Yearly need is 400,000: one hinge half for each arm of a pair of eyeglasses, preferably the same part left and right.

From the pivot, with x outboard, y back and z up: the mating eye on the front is 3.6 mm across and 1.5 thick, centred on z 0, with a 1.65 bore. The pivot is a bought M1.6 x 4 pan-head screw, put in from above. The arm is polycarbonate and occupies x 2.5 to 6.9 and z ±3.4, from y -3.5 backward; keep 0.8 mm of it round your anchor.

The arm weighs 3 g with its centre 60 mm from the pivot, and must stay wherever it is left. Folding must not loosen the screw. If the arm is forced outward, the eye pulls you forward with 45 N. Sweat gets in.

The arm's weight asks for about 2 N mm, so the screw must squeeze the eye. I put the eye between two ears in a 1.515 mm slot. The upper ear is 0.6 mm thick and drilled clear, so it springs down onto the eye; its root works close to yield. The lower is 1.7 mm thick and tapped; even alone it takes the 45 N at 45 x 2.4 / 6 = 18 MPa. The screw grips only this half and turns with it, so folding doesn't unwind it.

The shape suits metal injection moulding in 316 stainless steel, which stands sweat. The slot, with 0.15 mm lead-in chamfers, is then broached to size and the holes are drilled in line.

The arm is moulded round the rest. A base with parallel sides, 4.6 mm long, seals the mould. Behind it a tongue 2.2 mm high widens from 2.6 to 4.4 mm to lock in, and stops 1.9 mm short of the arm's outer face. Front and back are symmetrical, so half a turn about the pivot makes it fit the other arm.

CAD program (CadQuery, mm):

```python
"""Temple hinge."""

import cadquery as cq

KNUCKLE_R = 1.8
KNUCKLE_T = 1.5
UPPER_EAR, LOWER_EAR, EAR_BORE = 0.6, 1.7, 1.65
SLOT_FLOOR, SLOT_PLAY, SLOT_LEAD = 2.4, 0.015, 0.15  # the screw springs the thin upper ear through this play, onto the eye
SCREW_D = 1.6
TEMPLE_BASE = [(0, KNUCKLE_R), (1.6, 2.3), (3.2, 2.3)]
TEMPLE_FOOT = [(SLOT_FLOOR, 1.3), (4.1, 1.3), (4.1, 2.2), (5, 2.2)]
FOOT_TOP, FOOT_T = 0.7, 2.2  # the temple's foot is a low tongue, which leaves a full rail of plastic above and below it
FOOT_R, FOOT_EDGE_R = 0.3, 0.25
SLOT_HEIGHT = KNUCKLE_T + SLOT_PLAY
EAR_TOP = SLOT_HEIGHT - KNUCKLE_T / 2 + UPPER_EAR


def both_sides(half):
    return [(x, -y) for x, y in half] + half[::-1]


def is_slot_lead(edge):
    """The rims of the slot's cheeks, and the ears' upright creases where the knuckle meets the base."""
    c = edge.Center()
    on_cheek = abs(c.z) < KNUCKLE_T / 2 + 0.05
    on_crease = abs(c.x) < 0.001
    return c.x < SLOT_FLOOR - SLOT_LEAD and (on_cheek or on_crease)


def temple_hinge_blank(stock=0):
    """Two ears on a base with a waisted foot, and stock left on the slot's cheeks. The screw draws the ears onto the eye, and their friction holds the temple."""
    foot = (
        cq.Workplane("XY", origin=(0, 0, FOOT_TOP))
        .polyline(both_sides(TEMPLE_FOOT))
        .close()
        .extrude(-FOOT_T)
        .edges("|Z")
        .fillet(FOOT_R)
        .faces("<Z or >Z")
        .edges()
        .fillet(FOOT_EDGE_R)
    )
    base = (
        cq.Workplane("XY", origin=(0, 0, EAR_TOP))
        .polyline(both_sides(TEMPLE_BASE))
        .threePointArc((-KNUCKLE_R, 0), (0, -KNUCKLE_R))
        .close()
        .extrude(-(UPPER_EAR + SLOT_HEIGHT + LOWER_EAR))
        .edges("|Z")
        .filter(lambda e: e.Center().x > 0.1)
        .fillet(FOOT_R)
    )
    slot = (
        cq.Workplane("XY")
        .box(4 * KNUCKLE_R, 4 * KNUCKLE_R, SLOT_HEIGHT - 2 * stock, centered=(False, True, False))
        .translate((SLOT_FLOOR - 4 * KNUCKLE_R, 0, stock - KNUCKLE_T / 2))
    )
    return base.union(foot).cut(slot).edges().filter(is_slot_lead).chamfer(SLOT_LEAD)


def make_temple_hinge():
    screw = cq.Workplane("XY").circle(SCREW_D / 2).extrude(2 * (LOWER_EAR + KNUCKLE_T), both=True)  # M1.6 in the lower ear
    bore = cq.Workplane("XY").circle(EAR_BORE / 2).extrude(EAR_TOP)
    return temple_hinge_blank().cut(screw).cut(bore)


result = make_temple_hinge()
```
